Inside a wheel motor this piece carries the wound stator on a fixed shaft and must hold it against 9 N m, at a set angle to the sensors. Axial places count from the motor's mid-plane, outboard positive: the stator has a 66 mm bore with a keyway 3 mm wide and runs from -8 to 14 mm; the shaft has a knurled 20 mm seat that ends at a 24 mm collar, whose face is at 4 mm. A sensor board lies on a face at -14 mm, held by two M3 screws at 29.5 mm radius, 50 and 130 degrees round from the keyway, and three phase leads pass inward on the opposite side, at -90 degrees; the motor runs warm and closed, and 600 hubs are needed a year.

Stator and shaft must share one axis to keep the air gap even, so I turn the stator's seat and the shaft's bore in one chucking. Aluminium 6061-T6 also leads the winding's heat to the shaft.

A 10 mm web, from 4 to 14 mm, grips the shaft and stops on its collar. Inboard of it the hub is hollow to 52 mm, which leaves a 7 mm wall and room for the leads.

The stator presses on with 0.08 mm of interference against a 70 mm flange. A press fit cannot be turned once it bites, so the outer end of the seat is a slightly smaller pilot. There the stator still turns until its keyway finds a 3 mm pin, and only then is it pressed home. The pin sets the angle; even alone it would see 9 N m / 33 mm = 273 N, or 39 MPa in shear.

The flange's face has the board's two M3 threads, 6 mm deep, and an 8 mm wide notch for the leads.

The part in CadQuery (millimetres):

```python
"""Stator hub. The stator slides on the pilot until its keyway has the pin, which times the teeth to the Hall latches, and is then pressed home."""

from math import cos, radians, sin
import cadquery as cq


def around(r, angles):
    """Points on a circle, by their angle from -y toward +x; the keyway, on +x, is at 90 degrees."""
    return [(r * sin(radians(a)), -r * cos(radians(a))) for a in angles]


pitch = {3: 0.5, 4: 0.7, 5: 0.8, 6: 1, 8: 1.25, 10: 1.5}
tap_drill = {3: 2.5, 4: 3.3, 5: 4.2, 6: 5, 8: 6.8}
run_out = 3  # pitches drilled beyond a blind thread
lead_in = 0.5
stack_span = (-8, 14)
shaft_d = 20
collar_span = (2, 4)
hub_r, hub_flange_r, hub_hollow_r, hub_face, hub_notch = 33, 35, 26, -14, (8, 5.5)
stator_press = 0.08
hub_pilot = 5.5
key_pin_d, key_pin_length, key_pin_z, key_pin_proud = 3, 8, 10, 1.2
sensor_screws = around(29.5, (140, 220))


def bore(d, depth, mouths, point=False):
    """Holes along the normal of the workplane mouths, at its points, with a drill's point if asked for."""
    corners = [(0, 0), (d / 2, 0), (d / 2, depth), (0, depth + 0.3 * d * point)]
    tool = cq.Workplane("XZ").polyline(corners).close().revolve(360, (0, 0), (0, 1)).val()
    return mouths.eachpoint(lambda place: tool.moved(place))


hub_outside = [(hub_r - lead_in, stack_span[1]), (hub_r - 0.05, stack_span[1] - 1), (hub_r - 0.05, stack_span[1] - hub_pilot),
               (hub_r + stator_press / 2, stack_span[1] - hub_pilot - lead_in), (hub_r + stator_press / 2, stack_span[0]), (hub_flange_r, stack_span[0]), (hub_flange_r, hub_face)]
hub_inside = [(hub_hollow_r + lead_in, hub_face), (hub_hollow_r, hub_face + lead_in), (hub_hollow_r, collar_span[1]), (shaft_d / 2 + lead_in, collar_span[1]),
              (shaft_d / 2, collar_span[1] + lead_in), (shaft_d / 2, stack_span[1])]
hub_thread, key_pin_depth = 6, key_pin_length - key_pin_proud

hub = cq.Workplane("XZ").polyline(hub_outside + hub_inside).close().revolve(360, (0, 0), (0, 1))

# the phase leads pass here
hub = hub.cut(
    cq.Workplane("XY", origin=(0, -hub_r, hub_face)).box(hub_notch[0], 20, hub_notch[1], centered=(True, True, False))
)

screws = cq.Workplane("XY", origin=(0, 0, hub_face)).pushPoints(sensor_screws)
hub = hub.cut(bore(3, hub_thread, screws))
hub = hub.cut(bore(tap_drill[3], hub_thread + run_out * pitch[3], screws, point=True))

key_pin = cq.Workplane("ZY", origin=(hub_r, 0, key_pin_z)).pushPoints([(0, 0)])
hub = hub.cut(bore(key_pin_d, key_pin_depth, key_pin))
hub = hub.cut(bore(key_pin_d - 0.1, key_pin_depth + 1, key_pin, point=True))

result = hub
```
